We need the left wall of a hood over a servo motor on a welding robot's carriage. The hood slides off forward for service, while its back sheet stays on the machine.

Measure back from the hood's front outer face, and up from a level 1 mm below the front sheet's lower edge. The front sheet is 1.5 mm thick and 88 mm wide, and the wall's outer face is flush with its left edge. The lid's underside is at 218 mm. The fixed back sheet begins 225.5 mm behind the front face. At the bottom, a skirt on the carriage stands up to 15 mm, and the wall has to pass over it as the hood slides.

The wall carries no load beyond handling, but it must keep off spatter. We build 60 hoods a year.

Nothing loads this wall except hands, so it is 1.5 mm DC01, the same as the front sheet. Equal thickness makes the corner welds easy and keeps distortion down.

It is a flat laser-cut rectangle, 223.5 x 202 mm. The front edge butts against the inside of the front sheet and the top edge against the lid; both are welded. The rear edge stops 0.5 mm short of the fixed back sheet, so that the hood closes without jamming.

The lower edge is 16 mm up, which clears the skirt by 1 mm as the hood slides forward. The wall has no openings, since spatter would enter through them. Its corners have a radius of 1 mm.

The model, in FreeCAD:

```python
"""Motor cover side."""

import FreeCAD as App
import Part
from FreeCAD import Vector

X_COVER_D = 227
X_COVER_LOW = 890
X_COVER_TOP = 1108
COVER_T = 1.5


def plate(x0, x1, y0, y1, t, r=2, z=0):
    box = Part.makeBox(x1 - x0, y1 - y0, t, Vector(x0, y0, z))
    corners = [e for e in box.Edges if e.BoundBox.ZLength > t / 2]
    return box.makeFillet(r, corners)


result = plate(COVER_T, X_COVER_D - COVER_T - 0.5, 16, X_COVER_TOP - X_COVER_LOW, COVER_T, 1)
Part.show(result)
```
